- Soft gripping skin for the middle bone of a robotic finger, dry indoor use.
- Datum: the bone's near joint pin, x toward the fingertip. The far pin is at x = 27.
- The bone is 16 mm round with flats 14 mm apart. It is free to cover from x = 6 to 22. From x = 18 on it is only a neck, which reaches 5.2 mm from the axis on the back and 5.3 mm on the palm side.
- Its palm side is open for the tendon, 6.9 mm wide as far as x = 13.5 and 1.9 mm wide beyond.
- The right-hand flat, seen from the back with the fingertip up, has a hollow from x = 9 to 19.5, from 3.5 mm on the palm side of the axis to 4.3 mm on the back.
- A 0.9 mm sensor lead runs along the middle of that flat, under the skin.
- The fingertip folds 90° toward the palm. Its cover then lies 9.3 mm below the finger's axis and reaches back to x = 18.6. Its bare bone lies 5.3 mm below the axis and reaches back to x = 19.7.
- The near joint folds 90° too. The bone behind it, with its cover, then lies 9 mm below the axis, from x = 6 to 9.7.
- The skin must neither creep along the bone nor turn when gripping, yet must be replaceable.
- Fifty a year.

Silicone grips well and stretches, so the sleeve can hold itself on without glue. It is moulded round a core 0.7 mm smaller than the bone, which gives nearly 5 % of stretch.

Stretch alone could creep, so a pad 0.5 mm high inside the bore drops into the bone's hollow, with 0.3 mm of room round it. The flats stop the sleeve turning. To replace it, you stretch it off.

It is moulded 18 mm across, which leaves 1.35 mm of skin over the round and 2.35 mm over the flats. The thicker side has room for a lead groove 1.4 mm wide and 1.35 mm deep, with 1 mm of skin outside it.

The sleeve runs from x = 6.2 to 21.8. On the back, its last 3.8 mm hang free over the bone's neck. On the palm side its far end is cut back 4 mm at 45°, to x = 17.8. Uncut, that end would run 2.1 mm into the folded fingertip's bone. It would also lie only 0.3 mm from the fingertip's cover, and soft skin bulges when squeezed. The near end is not cut back and has no room to spare: at the end of that joint's fold, the skin touches the bone behind and its cover, and has to give way.

The part in CadQuery (millimetres):

```python
"""Middle sleeve."""

import cadquery as cq

FINGER_D, FINGER_FLAT = 16, 7
CHANNEL_R = 2.1
MIDDLE_HOLLOW = (9, 19.5, -3.5, 4.3)
MIDDLE_SLEEVE_D, MIDDLE_SLEEVE_X, SLEEVE_MITRE = 18, (6.2, 21.8), 4
SLEEVE_EDGE, STRETCH = 0.3, 0.7  # a bore is moulded so much under its link all round, nearly 5 %
SLEEVE_KEY, KEY_ROOM, LEAD_GROOVE = 0.5, 0.3, (1.4, 1)  # a pad that sits in the link's hollow, and the lead's way
VENT_R = 0.7
VENT_H = 0.4
VENT_BACK = 2.6
SLEEVE_SEAM = (0.3, 0.1)  # the parting line round the middle sleeve


def lead_groove(flat, span):
    wide, high = LEAD_GROOVE
    return (
        cq.Workplane("YZ", origin=(span[0], 0, 0))
        .center(-(flat + high) / 2, 0)
        .rect(flat + high, wide)
        .extrude(span[1] - span[0])
        .edges("|X")
        .fillet(0.6)
    )


def sleeve_core(span, hollow):
    """A sleeve's bore: the link's section, the pad that keys it in the link's hollow, and a groove for the sensor lead."""
    start, end = span
    x0, x1, z0, z1 = [edge + way * KEY_ROOM for edge, way in zip(hollow, (1, -1, 1, -1))]
    section = cq.Workplane("YZ", origin=(start, 0, 0))
    flats = section.rect(2 * FINGER_FLAT - STRETCH, 2 * FINGER_D).extrude(end - start)
    pad = (
        cq.Workplane("XZ", origin=(0, SLEEVE_KEY + STRETCH / 2 - FINGER_FLAT, 0))
        .center((x0 + x1) / 2, (z0 + z1) / 2)
        .rect(x1 - x0, z1 - z0)
        .extrude(FINGER_D)
        .edges("|Y")
        .fillet(CHANNEL_R)
    )
    return (
        section.circle((FINGER_D - STRETCH) / 2)
        .extrude(end - start)
        .intersect(flats)
        .cut(pad)
        .union(lead_groove(FINGER_FLAT, span))
    )


def sleeve_mitre(span, d):
    """The far end is cut back on the palm's side."""
    end, low = span[1] + 1, -d / 2 - 1
    return (
        cq.Workplane("XZ")
        .polyline([(end, low), (end, low + SLEEVE_MITRE + 2), (end - SLEEVE_MITRE - 2, low)])
        .close()
        .extrude(FINGER_D, both=True)
    )


(start, end), (wide, high) = MIDDLE_SLEEVE_X, SLEEVE_SEAM

seam = (
    cq.Workplane("YZ", origin=((start + end) / 2, 0, 0))
    .circle(MIDDLE_SLEEVE_D / 2 + high)
    .extrude(wide / 2, both=True)
)
vents = (
    cq.Workplane("XY", origin=(0, 0, MIDDLE_SLEEVE_D / 2 + VENT_H - VENT_R))
    .pushPoints([(start + VENT_BACK, 0), (end - VENT_BACK, 0)])
    .sphere(VENT_R)
)

result = (
    cq.Workplane("YZ", origin=(start, 0, 0))
    .circle(MIDDLE_SLEEVE_D / 2)
    .extrude(end - start)
    .edges("%CIRCLE")
    .fillet(SLEEVE_EDGE)
    .union(seam)
    .union(vents)
    .cut(sleeve_core(MIDDLE_SLEEVE_X, MIDDLE_HOLLOW))
    .cut(sleeve_mitre(MIDDLE_SLEEVE_X, MIDDLE_SLEEVE_D))
)
```
